Therapists adjust the lean of a touchscreen on a therapy machine. The screen hangs on a round post between a pair of side pieces; design the side piece.

- The post is 42 mm in diameter, and one piece lies against each side of it.
- Datum: the hinge axis, an M8 bolt across the post. Friction at this bolt holds the screen.
- The screen's mounting plate is parallel to the hinge axis, 52 mm in front of it.
- A 5 mm pin crosses the post 28 mm below the hinge and stands out 4 mm on each side. It must limit the lean to between 20° and 50° back from vertical.
- The screen and plate weigh about 3.3 kg, centred 75 mm from the hinge. A user may push with 100 N, 120 mm from the hinge.
- Indoors; 300 a year.

Two jobs meet in one flat plate: hinge and end stop. I laser cut it from 3 mm S235. An arc slot on a 28 mm radius, 5.3 mm wide, runs over the 5 mm pin. Its centre line spans 30°, which is exactly the lean allowed, so no separate stops are needed.

A 100 N push and the screen's weight make about 14.5 N m, which is 520 N at the pin or 260 N on each ear. Over 5 × 3 mm that is 17 MPa. About 5 mm of metal remains outside the slot at its narrowest.

The straight root is 44 mm long and is welded to the screen plate, 52 mm from the hinge. At 3 mm the ear is thin enough for the bolt to draw it against the post, which gives the friction. The 8.2 mm hinge hole is drilled through both ears together after welding, so that the bolt runs true.

The model, in FreeCAD:

```python
"""Screen ear, with the hinge axis at the origin and x running down the screen. Its root lies along y = -SCREEN_REACH; its arc slot runs on a pin in the post."""

import math

import FreeCAD as App
import Part
from FreeCAD import Vector

STOP_PIN_D = 5
SCREEN_REACH = 52
VESA_T = 3
SCREEN_LEANS, SCREEN_STOP = (20, 50), 28  # at these leans the ears' slots meet a pin this far under the hinge
Z = Vector(0, 0, 1)


def outline(*corners):
    """A polygon of (x, y) corners; (x, y, r) is a rounded one."""
    points = [Vector(c[0], c[1], 0) for c in corners]
    arcs, ends = [], []
    for i, c in enumerate(corners):
        p = points[i]
        if len(c) == 2:
            arcs.append(None)
            ends.append((p, p))
            continue
        r = c[2]
        u = (points[i - 1] - p).normalize()
        v = (points[(i + 1) % len(points)] - p).normalize()
        half = u.getAngle(v) / 2
        start = p + u * (r / math.tan(half))
        end = p + v * (r / math.tan(half))
        middle = p + (u + v).normalize() * (r / math.sin(half) - r)
        arcs.append(Part.Arc(start, middle, end).toShape())
        ends.append((start, end))
    edges = []
    for i, arc in enumerate(arcs):
        edges.append(Part.LineSegment(ends[i - 1][1], ends[i][0]).toShape())
        if arc:
            edges.append(arc)
    return Part.Face(Part.Wire(edges))


def plate(shape, thickness):
    return shape.translated(Z * (-thickness / 2)).extrude(Z * thickness)


def polar(radius, angle):
    a = math.radians(angle)
    return Vector(radius * math.cos(a), radius * math.sin(a), 0)


def arc_slot(radius, start, end, width):
    """A round-ended slot along an arc about the origin."""
    w = width / 2
    middle = (start + end) / 2
    inner, outer = radius - w, radius + w
    arcs = [
        Part.Arc(polar(outer, start), polar(outer, middle), polar(outer, end)),
        Part.Arc(polar(outer, end), polar(radius, end) + polar(w, end + 90), polar(inner, end)),
        Part.Arc(polar(inner, end), polar(inner, middle), polar(inner, start)),
        Part.Arc(polar(inner, start), polar(radius, start) + polar(w, start - 90), polar(outer, start)),
    ]
    return Part.Face(Part.Wire([a.toShape() for a in arcs]))


ear = plate(outline((-16, -SCREEN_REACH), (28, -SCREEN_REACH), (40, -5, 20), (34, 36, 12), (-16, 16, 15)), VESA_T)
ear = ear.cut(Part.makeCylinder(4.1, 2 * VESA_T, Vector(0, 0, -VESA_T)))
ear = ear.cut(plate(arc_slot(SCREEN_STOP, SCREEN_LEANS[0], SCREEN_LEANS[1], STOP_PIN_D + 0.3), 2 * VESA_T))

result = ear
Part.show(result)
```
